The job is to hold a motor encoder's two small bearings in line and its light sensor at a fixed distance from the code disc. From the front face, the bearings (15 x 24 x 5) lie at 0.5 to 5.5 and 7.5 to 12.5, with a spring between that pushes their outer rings apart with 25 N. The shaft behind them is 17.5 across, and its disc flange, 28 across, starts at 16.3.

The front face is held by four M2.5 screws on a 31 circle at 45°. The sensor board rests at 15, with M2 screws at x ±10, y -29.5 and 2 mm dowels at x ±15.5, y -25.5. A dust ring 76 across stands on the same level, held by four M2.5 screws on a 63 circle at 45°. Screwdrivers must pass 49 mm from the axis. It runs at up to 110 °C, and we build 1,500 a year.

Sensor accuracy depends on the bearing bore and the board's deck being true to each other, so both belong in one piece. I turn it from 6061-T6 bar, which is light, machines cleanly and needs no coating in a closed room.

A hub 38 mm across carries the bearings in a 24.02 bore. A lip at the rear, 21.5 across, stops the outer ring and still clears the shaft by 2 mm all round. The bearings are bonded in, under the spring's load. The deck is 76 across to match the dust ring and 5 thick. Its screw and dowel holes go right through, so there is no blind thread to clean out. It leaves 11 mm for the screwdrivers.

The front threads are 6 deep in a wall 7 mm thick. The dowel holes are reamed in a jig to 1.98 for a press fit, because the pins alone place the sensor.

The part in OpenSCAD (millimetres):

```openscad
// Encoder housing.

$fn = 192;

LEAD = 0.5;  // lead-in chamfers
PITCH = [[2, 0.4], [2.5, 0.45], [3, 0.5], [4, 0.7], [5, 0.8], [8, 1.25], [12, 1.75]];
BORE_PLAY = 0.02;
ENCODER_BEARING = [15, 24, 5];
ENCODER_BEARING_Z = 0.5;
SPACER = [15.1, 17.5, 2];
ENCODER_D = 76;
ENCODER_HUB_D = 38;
ENCODER_HUB_PCD = 31;
ENCODER_LIP_D = 21.5;
DECK_FROM = 10;
DECK = 15;
RING_PCD = 63;
DETECTOR_SCREWS = [[-10, -29.5], [10, -29.5]];  // all outside the disc's rim
DETECTOR_PINS = [[-15.5, -25.5], [15.5, -25.5]];
DOWEL_D = 2;
DOWEL_TIGHT = 0.02;
eps = 0.01;

function polar(r, angle) = [r * cos(angle), r * sin(angle)];

function circle_of(count, diameter, start = 0) =
    [for (k = [0 : count - 1]) polar(diameter / 2, start + k * 360 / count)];

function drill_depth(size, tap) = tap + 3 * lookup(size, PITCH);

FLEX_HOLES = circle_of(4, ENCODER_HUB_PCD, 45);
RING_HOLES = circle_of(4, RING_PCD, 45);

// Revolves a profile of [diameter, z].
module turned(profile) {
    rotate_extrude()
        polygon([for (p = profile) [p[0] / 2, p[1]]]);
}

// Plain holes through the deck.
module deck_holes(points, diameter) {
    for (p = points)
        translate([p[0], p[1], DECK_FROM - eps])
            cylinder(d = diameter, h = DECK - DECK_FROM + 2 * eps);
}

// Blind threads up from z = 0, with the tap drill's run-on and point above them.
module tapped(points, size, tap) {
    r = (size - lookup(size, PITCH)) / 2;
    deep = drill_depth(size, tap);
    for (p = points)
        translate([p[0], p[1], 0])
            turned([[0, -eps], [size, -eps], [size, tap], [2 * r, tap], [2 * r, deep], [0, deep + 0.6 * r]]);
}

SPACER_Z = ENCODER_BEARING_Z + ENCODER_BEARING[2];
ENCODER_BEARING_ZS = [ENCODER_BEARING_Z, SPACER_Z + SPACER[2]];
ENCODER_SEAT = ENCODER_BEARING[1] + BORE_PLAY;
ENCODER_SEAT_L = ENCODER_BEARING_ZS[1] + ENCODER_BEARING[2];
HOUSING_OUTSIDE = [
    [ENCODER_HUB_D - 2 * LEAD, 0],
    [ENCODER_HUB_D, LEAD],
    [ENCODER_HUB_D, DECK_FROM],
    [ENCODER_D, DECK_FROM],
    [ENCODER_D, DECK]
];
HOUSING_INSIDE = [
    [ENCODER_LIP_D, DECK],
    [ENCODER_LIP_D, ENCODER_SEAT_L],
    [ENCODER_SEAT, ENCODER_SEAT_L],
    [ENCODER_SEAT, LEAD / 2],
    [ENCODER_SEAT + LEAD, 0]
];
FLEX_TAP = 6;

difference() {
    turned(concat(HOUSING_OUTSIDE, HOUSING_INSIDE));
    tapped(FLEX_HOLES, 2.5, FLEX_TAP);
    deck_holes(RING_HOLES, 2.5);
    deck_holes(DETECTOR_SCREWS, 2);
    deck_holes(DETECTOR_PINS, DOWEL_D - DOWEL_TIGHT);
}
```
